An installer bolts a supply cable's M10 lug to the rear face of an upright live busbar, and can't reach the bar's front face to hold a nut. This part gives the thread there and must stay in place while the lug's bolt is out. The bar is 30 mm wide and 10 mm thick, with 11 mm holes at 15 and 45 mm from its top end, the upper one for the lug; an insulator begins 85 mm from that end, an earthed carrier, 40 mm in front, begins 72 mm from it, and the next bar is 30 mm away. The M10 x 30 bolts pass a 2.5 mm washer and, at the lug, 6 mm of copper, and are tightened to 30 Nm; 2,000 pieces are needed a year.

Two threads in one plate solve both problems. The lower bolt keeps the plate on the bar while the upper one is out, and stops it from turning: 30 Nm over the 30 mm pitch is 1,000 N on that bolt.

The lug lies directly on the copper, so the plate carries no working current and can be mild steel. It is sawn from 25 x 10 mm flat, drilled, tapped and zinc plated.

Its 10 mm thickness gives more thread than a standard M10 nut, which is 8.4 mm high. With the lug in place the bolt reaches 30 - 2.5 - 6 - 10 = 11.5 mm past the bar, so it fills the whole thread.

At 25 x 54 mm the plate stays inside the bar's outline, 3 mm short of its end, and takes nothing from the air gap to the next bar.

The model, in build123d:

```python
"""Nut plate."""

from functools import cache
from build123d import *

BAR_NEXT = 30
TUNNEL_HOLES = [(0, s * BAR_NEXT / 2) for s in (-1, 1)]
NUT_PLATE, NUT_PLATE_THREAD = (25, 54, 10), 10  # on the hidden face of each supply bar
ON_END = (Align.CENTER, Align.CENTER, Align.MIN)
THROUGH = 2500


def holes(plane, spots, d, reach=THROUGH):
    """Round holes that go reach to both sides of the plane."""
    with BuildSketch(plane) as pattern:
        with Locations(*spots):
            Circle(d / 2)
    extrude(pattern.sketch, reach, both=True, mode=Mode.SUBTRACT)


@cache
def make_nut_plate():
    """Its lower bolt keeps it on the bar while the upper one is out for the supply's lug, so that one spanner makes the joint from the rear."""
    with BuildPart() as plate:
        Box(*NUT_PLATE, align=ON_END)
        holes(Plane.XY, TUNNEL_HOLES, NUT_PLATE_THREAD)
    return plate.part


result = make_nut_plate()
```
